The hanging arm of a camera gimbal is open at the back, where its controller board and motor leads lie. It needs a lid that a technician can take off to reach the plugs.

All heights are from the roll axis. The arm is 34 mm wide and ends in a round, 56 across, about that axis. Its back is flat from 157 down to 66, slopes 29 mm rearward until 32, and is flat again to -28. The edge at 32 is rounded to 1.5 mm, and 12 mm fillets lead from the arm's sides into the round. From 155 to 32 the opening is 24 mm wide, between 5 mm walls. M2 threads lie 14.5 mm either side of the middle at heights 143, 71 and 22.

The arm swings close past the drone's lowered leg struts, so add as little depth as possible. The lid carries no load but gets handled. Outdoor use; 1,000 a year.

Thin and handled often: that suggests sheet metal. A moulded lid would need more depth for the same stiffness, and a mould for a piece this simple isn't worth it at 1,000 a year. I use 1.5 mm 5052-H32, which bends without cracking, cut by laser and cranked on a brake.

Two opposite bends of about 40 degrees follow the slope in the arm's back, so the lid lies flat on all three faces. They also stiffen it across its width; along its length it rests on the arm's side walls. The outline matches the arm's, 34 mm wide and flaring into the 56 mm round, so no edge stands out to catch.

Six 2.4 mm holes match the M2 threads. They lie on the flat faces, clear of both bends. But the pair at 71 begins only 2.7 mm from the upper bend, and a hole needs about 4.5 (twice the sheet plus the inner radius) to stay round on the brake. The threads fix its place, so the laser cuts only the other four holes, and this pair is drilled to 2.4 mm after bending, in a jig pinned to the top pair on the same flat face. The model shows the finished lid, with all six.

The part in FreeCAD (millimetres):

```python
"""Pan arm cover. z points up, with the roll axis at z = -369; y points forward, so the lid's outside faces -y."""

from math import sqrt
import FreeCAD as App
import Part
from FreeCAD import Vector

CLEAR = {2: 2.4, 2.2: 2.5, 2.5: 2.9, 3: 3.4, 4: 4.5}  # clearance holes
AXIS_Z = -369
BEAM_TOP = -212
PAN_ARM_W = 34
PAN_ARM_FRONT = -98
PAN_ARM_BACK = -111
PAN_ARM_TAIL = -140
PAN_ARM_KINKS = (-303, -337)
PAN_ARM_BOSS_D = 56
COVER_T, COVER_SCREW_X, COVER_SCREW_Z = 1.5, 14.5, (-226, -298, -347)


def holes(centres, d, start, end):
    """Round cutters along y, at (x, z) centres."""
    return [Part.makeCylinder(d / 2, end - start, Vector(x, start, z), Vector(0, 1, 0)) for x, z in centres]


def folded(path, t, reach):
    """A bent strip, reaching both ways along x: its underside runs along the (y, z) path, and each bend has an inner radius of t."""
    under = [Vector(-reach, y, z) for y, z in path]
    normals = [Vector(1, 0, 0).cross(b - a).normalize() for a, b in zip(under, under[1:])]
    over, inner, outer = [], [], []
    for k, p in enumerate(under):
        m, n = normals[max(k - 1, 0)], normals[min(k, len(normals) - 1)]
        q = p + (m + n) * (t / (1 + m.dot(n)))
        over.append(q)
        bend = m.cross(n).x
        if abs(bend) > 1e-9:
            inner.append(q if bend > 0 else p)
            outer.append(p if bend > 0 else q)

    profile = Part.Face(Part.makePolygon(under + over[::-1] + under[:1]))
    strip = profile.extrude(Vector(2 * reach, 0, 0))
    for corners, r in ((inner, t), (outer, 2 * t)):
        middles = [c + Vector(reach, 0, 0) for c in corners]
        edges = [e for e in strip.Edges if any(e.CenterOfMass.distanceToPoint(c) < 1e-3 for c in middles)]
        strip = strip.makeFillet(r, edges)
    return strip


# the strip runs past both ends of the arm, whose outline trims it
COVER_PATH = [(PAN_ARM_BACK, BEAM_TOP + 5), (PAN_ARM_BACK, PAN_ARM_KINKS[0]), (PAN_ARM_TAIL, PAN_ARM_KINKS[1]), (PAN_ARM_TAIL, AXIS_Z - PAN_ARM_BOSS_D / 2 - 5)]
COVER_SCREWS = [(side * COVER_SCREW_X, z) for z in COVER_SCREW_Z for side in (-1, 1)]


def pan_arm_outline(y, blend=12):
    """The beam and its round boss, with their inside corners rounded."""
    w, r = PAN_ARM_W / 2, PAN_ARM_BOSS_D / 2
    # centre of the right-hand blend, relative to the roll axis
    cx = w + blend
    cz = sqrt((r + blend) ** 2 - cx ** 2)
    k = r / (r + blend)
    # middle of the blend's arc, halfway between its two tangent points
    to_mid = (Vector(-1, 0, 0) + Vector(-cx, 0, -cz).normalize()).normalize() * blend

    def at(x, z):
        return Vector(x, y, AXIS_Z + z)

    top = BEAM_TOP - AXIS_Z
    mx, mz = cx + to_mid.x, cz + to_mid.z
    edges = [
        Part.LineSegment(at(-w, top), at(w, top)).toShape(),
        Part.LineSegment(at(w, top), at(w, cz)).toShape(),
        Part.Arc(at(w, cz), at(mx, mz), at(cx * k, cz * k)).toShape(),
        Part.Arc(at(cx * k, cz * k), at(0, -r), at(-cx * k, cz * k)).toShape(),
        Part.Arc(at(-cx * k, cz * k), at(-mx, mz), at(-w, cz)).toShape(),
        Part.LineSegment(at(-w, cz), at(-w, top)).toShape(),
    ]
    return Part.Face(Part.Wire(edges))


cover = folded(COVER_PATH[::-1], COVER_T, PAN_ARM_BOSS_D)
cover = cover.common(pan_arm_outline(PAN_ARM_TAIL - 5).extrude(Vector(0, PAN_ARM_FRONT - PAN_ARM_TAIL + 5, 0)))
cover = cover.cut(holes(COVER_SCREWS, CLEAR[2], PAN_ARM_TAIL - 5, PAN_ARM_FRONT))  # the middle pair, close to a bend, is drilled after bending

result = cover
Part.show(result)
```
